A small servo has a case in three layers. This is the middle one: it holds the motor, takes its heat and joins the two covers.

Datum: middle of the lower face, z up, x along the body.

- Covers: 23 × 12.2 mm, corner radius 0.6, with their faces at z = 0 and 10.6.
- Motor: 10 mm round can with flats 8 mm apart facing ±x, edges rounded 2 mm. Axis at x = 5.9; it enters from below and fills the height. Reaction torque 0.95 mN·m; up to 4.8 W of heat at stall.
- Sensor holder, glued in from above: 9.8 mm wide, x = -10.4 to 0.55, 3 mm deep, its -x end half round. Its 2.6 mm round boss at x = 0.2 reaches 3.1 mm down.
- The sensor's pins run on to z = 0, and lower-cover tongues, 9.8 mm over their outer faces, enter the same space by 0.8 mm.
- Four 1.4 mm screws pass through at (±10.2, ±4.8), driven from below.
- 100,000 a year.

The motor's heat asks for metal, and everything inside runs straight through in z. So the case is a 10.6 mm slice of extruded 6063-T6, with one void for sensor and motor.

The sensor bay is 10 mm wide, 0.1 mm clear of the holder on each side, and stays as extruded. Rounded posts of 1.65 mm radius leave metal round the two screws at that end. A 1 mm web divides bay and motor. A 3.2 mm gap in it lets the 2.6 mm boss through and makes the two rooms one void for the die.

The motor needs a closer fit than the extrusion gives. Its cradle is extruded 0.15 mm a side too small and milled to 0.05 mm play, with a 0.3 mm lead-in below. The wall beside the round of the can is still 1.05 mm.

The screw holes are 1.5 mm, countersunk where the screws enter.

The model, in CadQuery:

```python
"""Middle case."""

import math

import cadquery as cq

LENGTH = 23
WIDTH = 12.2
CORNER_R = 0.6
LOWER_SEAM = 4.5
UPPER_SEAM = 15.1
WALL = 1
BLEND_R = 0.4
LEAD_IN = 0.3
FINE_LEAD_IN = 0.1
SEAT_PLAY = 0.05  # a side
LOOSE_PLAY = 0.1  # a side
SCREW_INSET = 1.3
SCREW_X, SCREW_Y = LENGTH / 2 - SCREW_INSET, WIDTH / 2 - SCREW_INSET
CLEAR_D = 1.5
POST_R = 1.65
OUTPUT_X = -5.5
CENTRES = 5.7
PIN_X = OUTPUT_X + CENTRES
MOTOR_X = PIN_X + CENTRES
MOTOR_D = 10
MOTOR_FLATS = 8
MOTOR_CORNER_R = 2
SKIRT_D = 9.8
BAY_WIDTH = SKIRT_D + 2 * LOOSE_PLAY
BAY_START = OUTPUT_X - BAY_WIDTH / 2
BAY_END = MOTOR_X - MOTOR_FLATS / 2 - SEAT_PLAY - WALL
WAIST = 3.2
CRADLE_STOCK = 0.15
MIDDLE_H = UPPER_SEAM - LOWER_SEAM
SCREW_PLACES = [(sx * SCREW_X, sy * SCREW_Y) for sx in (-1, 1) for sy in (-1, 1)]


def motor_outline(grow=0, z=0):
    # Centre of a corner's arc, the same for every grow
    corner_x = MOTOR_FLATS / 2 - MOTOR_CORNER_R
    corner_d = MOTOR_D / 2 - MOTOR_CORNER_R
    corner_y = math.sqrt(corner_d**2 - corner_x**2)
    flat = MOTOR_FLATS / 2 + grow
    r = MOTOR_D / 2 + grow
    x, y = corner_x * r / corner_d, corner_y * r / corner_d
    return (
        cq.Workplane("XY", origin=(MOTOR_X, 0, z))
        .moveTo(flat, -corner_y)
        .lineTo(flat, corner_y)
        .tangentArcPoint((x, y), relative=False)
        .threePointArc((0, r), (-x, y))
        .tangentArcPoint((-flat, corner_y), relative=False)
        .lineTo(-flat, -corner_y)
        .tangentArcPoint((-x, -y), relative=False)
        .threePointArc((0, -r), (x, -y))
        .tangentArcPoint((flat, -corner_y), relative=False)
        .close()
    )


def extruded_void():
    """The one void of the extrusion: sensor bay, waist, and motor cradle with its stock."""
    side = BAY_WIDTH / 2
    # Where the screw posts meet the bay's side and end
    post_x = -SCREW_X + math.sqrt(POST_R**2 - (side - SCREW_Y) ** 2)
    post_y = SCREW_Y - math.sqrt(POST_R**2 - (BAY_START + SCREW_X) ** 2)
    mid_x = -SCREW_X + POST_R * math.sqrt(0.5)
    mid_y = SCREW_Y - POST_R * math.sqrt(0.5)
    bay = (
        cq.Workplane("XY")
        .moveTo(BAY_END, -side)
        .lineTo(BAY_END, side)
        .lineTo(post_x, side)
        .threePointArc((mid_x, mid_y), (BAY_START, post_y))
        .lineTo(BAY_START, -post_y)
        .threePointArc((mid_x, -mid_y), (post_x, -side))
        .close()
        .extrude(MIDDLE_H)
    )
    waist = cq.Workplane("XY").center(BAY_END, 0).rect(MOTOR_FLATS / 2, WAIST).extrude(MIDDLE_H)
    motor = motor_outline(SEAT_PLAY - CRADLE_STOCK).extrude(MIDDLE_H)
    return (
        bay.union(waist)
        .union(motor)
        .edges("|Z")
        .filter(lambda e: e.Center().x < BAY_END + 0.01 or abs(abs(e.Center().y) - WAIST / 2) < 0.01)
        .fillet(BLEND_R)
    )


case = (
    cq.Workplane("XY")
    .rect(LENGTH, WIDTH)
    .extrude(MIDDLE_H)
    .edges("|Z")
    .fillet(CORNER_R)
    .cut(extruded_void())
)

# Milled cradle, with a lead-in for the motor
case = case.cut(motor_outline(SEAT_PLAY).extrude(MIDDLE_H))
lead_in = cq.Solid.makeLoft(
    [motor_outline(SEAT_PLAY + LEAD_IN).val(), motor_outline(SEAT_PLAY, LEAD_IN).val()], True
)
case = case.cut(cq.Workplane(obj=lead_in))

# Screw holes, countersunk where the screws go in
case = (
    case.faces("<Z")
    .workplane(origin=(0, 0, 0))
    .pushPoints(SCREW_PLACES)
    .cskHole(CLEAR_D, CLEAR_D + 2 * FINE_LEAD_IN, 90)
)

result = case
```
